Each arm carries one motor of a training quadcopter that is often crashed. Positions are in mm along the arm from the craft's centre.

- Root: clamped between two flat plates that reach out to 33 above and 32.5 below, by M2 screws at 15 and 28 that also locate it. The arms stand 43° from the cross axis. Left and right ones meet at the centre line. A channel 11 wide between front and rear ones stays free for a strap.
- Motor: centre at 85; four M2 screws from below on a 12 circle, at 45° to the arm. The bell is 22.4 across. The shaft's end comes within 0.2 of the mounting face.
- A light board, 11.6 narrowing to 7.4 wide, lies on top from 37 to 68.
- Loads: 4.5 N of lift at the motor; a 50 N upward knock at 97.
- The radio antenna is close by, so the arm must not screen it.
- 8,000 a year, one part for all four corners.

The knock sizes this arm; flight loads are small. I rout it from 4 mm phenolic laminate with the fibres lengthwise. It is weaker than carbon but doesn't screen the radio.

Bending is worst at the outer screw, so the arm is widest there, about 20 mm. Less the hole, 50 x 69 / (17.9 x 4² / 6) = 72 MPa, against about 100 MPa for the sheet. It tapers to a neck about 8.5 mm wide, in step with the falling moment. A hard crash will still break it.

The end is a diamond about 23 mm wide that stands 2.3 mm beyond the bell at the tip, so a knock on the end lands on the arm and not on the bell. A 4.5 mm hole keeps the shaft's end free.

The root is cut along the centre line and the strap channel. Both faces are alike, down to the 0.3 mm bevels, so two corners take the arm turned over. The locating holes are 2.1 mm, the motor's 2.2 mm.

The part in CadQuery (millimetres):

```python
"""Arm. Lies along x, the fibres' way, from the craft's centre. The two other corners take it turned over."""

from math import cos, radians, sin, tan
import cadquery as cq

WHEELBASE = 170  # motor to motor, across the diagonal
ARM_ANGLE = 43  # from the cross axis
MOTOR_R = WHEELBASE / 2
M2_CLEAR = 2.2
M2_CLOSE = 2.1
LEAD_IN = 0.3  # on edges and on the mouths of holes
ARM_T = 4
ARM_ROOT_W, ARM_ROOT_TO, ARM_NECK_W, ARM_NECK_AT = 14, 19, 8, 72
ARM_WIDEST = 20.5
ARM_PAD_W, ARM_TIP_W, ARM_TIP_AT = 25, 7, 98.5
ARM_SCREWS = (15, 28)  # along the arm
ARM_BUTT = 0.05  # left and right roots stop this short of the centre line
STRAP_WAY = 11  # channel between the front and the rear roots
MOTOR_PCD, MOTOR_RELIEF = 12, 4.5  # motor foot: 4 x M2 on 12


def turned(x, y, angle):
    """The point (x, y) turned about the origin."""
    a = radians(angle)
    return x * cos(a) - y * sin(a), x * sin(a) + y * cos(a)


def arm_edge(across, x=None, y=None):
    """Where a line beside the rear left arm's axis reaches that x or y."""
    slope, rise = tan(radians(ARM_ANGLE)), across / cos(radians(ARM_ANGLE))
    return (x, x * slope + rise) if y is None else ((y - rise) / slope, y)


def rounded_outline(corners):
    """A sketch from corners (x, y, radius)."""
    points = [(x, y) for x, y, _ in corners]
    outline = cq.Sketch().polygon(points + points[:1])
    for x, y, radius in corners:
        if radius:
            outline = outline.reset().vertices(cq.selectors.NearestToPointSelector((x, y, 0))).fillet(radius)
    return outline.reset()


MOTOR_HOLES = [turned(MOTOR_PCD / 2, 0, 45 + 90 * k) for k in range(4)]


def laminate(outline, thickness):
    """A routed blank, with both its edges bevelled."""
    return cq.Workplane("XY").placeSketch(outline).extrude(thickness).faces("|Z").edges().chamfer(LEAD_IN)


def led_in_hole(d, depth):
    """A hole up from z = 0, with a lead-in at each mouth."""
    return (
        cq.Workplane("XZ")
        .polyline([(0, 0), (d / 2 + LEAD_IN, 0), (d / 2, LEAD_IN), (d / 2, depth - LEAD_IN), (d / 2 + LEAD_IN, depth), (0, depth)])
        .close()
        .revolve(360, (0, 0, 0), (0, 1, 0))
    )


def arm_outline():
    """Apart from the motor pad, widest at the outer screw, where it is bent most."""
    root = [arm_edge(ARM_ROOT_W / 2, x=ARM_BUTT), (ARM_BUTT, STRAP_WAY / 2), arm_edge(-ARM_ROOT_W / 2, y=STRAP_WAY / 2)]
    side = [(ARM_ROOT_TO, ARM_ROOT_W / 2, 4), (ARM_SCREWS[1], ARM_WIDEST / 2, 8), (ARM_NECK_AT, ARM_NECK_W / 2, 6), (MOTOR_R, ARM_PAD_W / 2, 4), (ARM_TIP_AT, ARM_TIP_W / 2, 2)]
    return rounded_outline([(*turned(x, y, -ARM_ANGLE), 1) for x, y in root] + [(x, -y, r) for x, y, r in side] + side[::-1])


arm = laminate(arm_outline(), ARM_T)
for along in ARM_SCREWS:
    arm = arm.cut(led_in_hole(M2_CLOSE, ARM_T).translate((along, 0, 0)))
arm = (
    arm.faces(">Z")
    .workplane(origin=(MOTOR_R, 0, 0))
    .hole(MOTOR_RELIEF)
    .pushPoints(MOTOR_HOLES)
    .hole(M2_CLEAR)
)

result = arm
```
